A vacuum gripper's frame hangs under a lift column on two long members, side by side. This is one of them; positions are from its middle.

- On top: a plate fixed by M8 screws at 0 and ±90. A valve unit also sits on top of one member, near 290.
- On the outer side of that same member: a sensor's arm at 160, held by two M8 screws that lie 20 above and below mid-height.
- Underneath: cross members at ±430, each pulling down with up to 500 N.
- At both ends: a cross member 40 thick, held by two M8 screws that lie 20 above and below mid-height. The inner faces of the two are 1,860 apart.
- When the gripper parts two boards, one end is pulled down with up to 650 N, 860 beyond the last screw.
- The lift carries it, so keep it light.
- 80 a year.

Fixings on top, underneath, on one side and at both ends suggest a slotted profile: nuts slide to any position and no cross holes weaken it. I use 40 x 80 in 6063-T6 with 10 mm slots, set on edge and sawn to 1,860.

The pull at the end and the cross member on that side give 650 x 0.86 + 500 x 0.34 = 730 N m at the last screw. Suppose only the 2.5 mm outer walls beside the top and bottom slots carried it, 70 mm² each and 77.5 apart. They would see 730,000 / 77.5 / 70 = 135 MPa, below the alloy's proof stress of at least 170. The side walls and the metal round the slots add to that.

The profile's two core holes lie 20 either side of mid-height. Tapped M8, 26 deep at both ends, they take the end screws directly, so no corner brackets are needed. The surface is anodised.

The model, in build123d:

```python
"""Spine. Its length lies along z, with the middle at the origin, and its top is toward +y."""

from build123d import *

ON = (Align.CENTER, Align.CENTER, Align.MIN)
PITCH = {4: 0.7, 5: 0.8, 6: 1, 8: 1.25, 10: 1.5, 12: 1.75, 16: 2}


def both(v):
    return (-v, v)


def grid(xs, ys):
    return [(x, y) for x in xs for y in ys]


CORE_THREAD = 26
SLOT_W, SLOT_LIP, SLOT_ROOM, SLOT_DEPTH = 10, 4, 20, 13  # profile slot 10
PROFILE_W, PROFILE_H, PROFILE_CORES = 40, 80, both(20)
SPINE_L = 1860


def drill(points, way, d, depth):
    """Holes from the given points inward."""
    with Locations(*[Plane(p, z_dir=way) for p in points]):
        Cylinder(d / 2, depth, align=ON, mode=Mode.SUBTRACT)


def t_slot(wall=0):
    """A profile's slot below y = 0, or the metal round it."""
    if wall:
        half = [(SLOT_ROOM / 2 + wall, 0), (SLOT_ROOM / 2 + wall, -7.5 - 0.4 * wall), (4.5 + 0.4 * wall, -SLOT_DEPTH - wall)]
    else:
        half = [(SLOT_W / 2 + 1, 0), (SLOT_W / 2, -1), (SLOT_W / 2, -SLOT_LIP), (SLOT_ROOM / 2, -SLOT_LIP), (SLOT_ROOM / 2, -7.5), (4.5, -SLOT_DEPTH)]
    return [(-x, y) for x, y in half] + half[::-1]


def slotted_section(w, h, xs, ys, thread, boss_d, wall):
    """An extruded profile with a slot on each face beside each core hole."""
    slots = [Location((x, s * h / 2, 0), 90 - 90 * s) for x in xs for s in both(1)] + [Location((s * w / 2, y, 0), -90 * s) for y in ys for s in both(1)]
    with BuildSketch() as section:
        RectangleRounded(w, h, 3)
        RectangleRounded(w - 2 * wall, h - 2 * wall, 1, mode=Mode.SUBTRACT)
        with Locations(*slots):
            Polygon(*t_slot(wall), align=None)
        with Locations(*grid(xs, ys)):
            Circle(boss_d / 2)
        if len(xs) > 1:
            with Locations(*grid(xs, [0])):
                Rectangle(wall, max(ys) - min(ys))
        with Locations(*slots):
            Polygon(*t_slot(), align=None, mode=Mode.SUBTRACT)
        with Locations(*grid(xs, ys)):
            Circle((thread - PITCH[thread]) / 2, mode=Mode.SUBTRACT)
    return section.sketch


def frame_section():
    return slotted_section(PROFILE_W, PROFILE_H, [0], PROFILE_CORES, 8, 14, 2.5)


with BuildPart() as spine:
    extrude(frame_section(), amount=SPINE_L / 2, both=True)
    for s in both(1):
        drill([(0, y, s * SPINE_L / 2) for y in PROFILE_CORES], (0, 0, -s), 8, CORE_THREAD)

result = spine.part
```
